Each side of our cabinet is closed by a removable sheet panel weighing under 6 kg, held by two rows of five M5 screws. The posts beside it have no flange to screw into. Design the piece that gives each row its threads.

Take the post's side face and the middle of the 1,538 mm high opening as datums. The screws lie 12.5 mm from the post's face, at 0, ±365 and ±730 mm. The panel's inner face is 5.5 mm inside the post's outer face, and your piece must support it there. The panel's folded lips begin 28 mm from the post.

The panel comes off for service, so the threads must last. The posts are welded steel and are coated afterwards. We build 200 cabinets a year with four rows each.

A flat bar welded edge-on to the post does the job without folding or separate nuts. It is 25 mm wide, which puts the screw line in its middle and leaves 3 mm to the panel's lips. It is 6 mm thick, so an M5 thread of 0.8 mm pitch has seven turns. A thread in the panel's own kind of thin sheet would have one or two.

The bar is S235, sawn to the full 1,538 mm of the opening, so the panel's edge is backed over its whole height. The five holes are drilled and tapped from a template after welding. A long thin bar moves as it is welded, and threads made beforehand would no longer meet the panel's holes. The row is symmetrical about the middle, so one piece fits all four places.

The model, in build123d:

```python
"""Panel strip. x = 0 is the screw line, 12.5 from the post's side face; y = 0 is the middle of the opening; the panel lies on z = 6."""

from build123d import *

def grid(xs, ys):
    return [(x, y) for x in xs for y in ys]


def pair(apart, middle=0):
    return (middle - apart / 2, middle + apart / 2)


def row(count, pitch, middle=0):
    return [middle + (k - (count - 1) / 2) * pitch for k in range(count)]


DEPTH = 435
BASE_Z, TOP_Z = 105, 1763
TUBE = 60
SIDE_SPAN = DEPTH - 2 * TUBE
DECK_Z, HEAD_Z = BASE_Z + TUBE, TOP_Z - TUBE
OPENING_H = HEAD_Z - DECK_Z
STRIP_W, STRIP_T = 25, 6
SIDE_SCREWS = grid(pair(SIDE_SPAN - STRIP_W), row(5, 365))
HERE, MIDDLE = Location(), [(0, 0)]
STANDING, CUT = (Align.CENTER, Align.CENTER, Align.MIN), Mode.SUBTRACT


def span(size):
    return sorted(size) if isinstance(size, (tuple, list)) else pair(size)


def block(x, y, z, at=MIDDLE, on=HERE, mode=Mode.ADD):
    (x0, x1), (y0, y1), (z0, z1) = span(x), span(y), span(z)
    with Locations(*[on * Pos(u + x0, v + y0, z0) for u, v in at]):
        Box(x1 - x0, y1 - y0, z1 - z0, align=Align.MIN, mode=mode)


def boss(d, z, at=MIDDLE, on=HERE, mode=Mode.ADD):
    z0, z1 = span(z)
    with Locations(*[on * Pos(u, v, z0) for u, v in at]):
        Cylinder(d / 2, z1 - z0, align=STANDING, mode=mode)


def holes(d, z, at=MIDDLE, on=HERE):
    boss(d, z, at, on, CUT)


with BuildPart() as strip:
    block(STRIP_W, OPENING_H, (0, STRIP_T))
    holes(5, (0, STRIP_T), [(0, y) for x, y in SIDE_SCREWS if x > 0])

result = strip.part
```
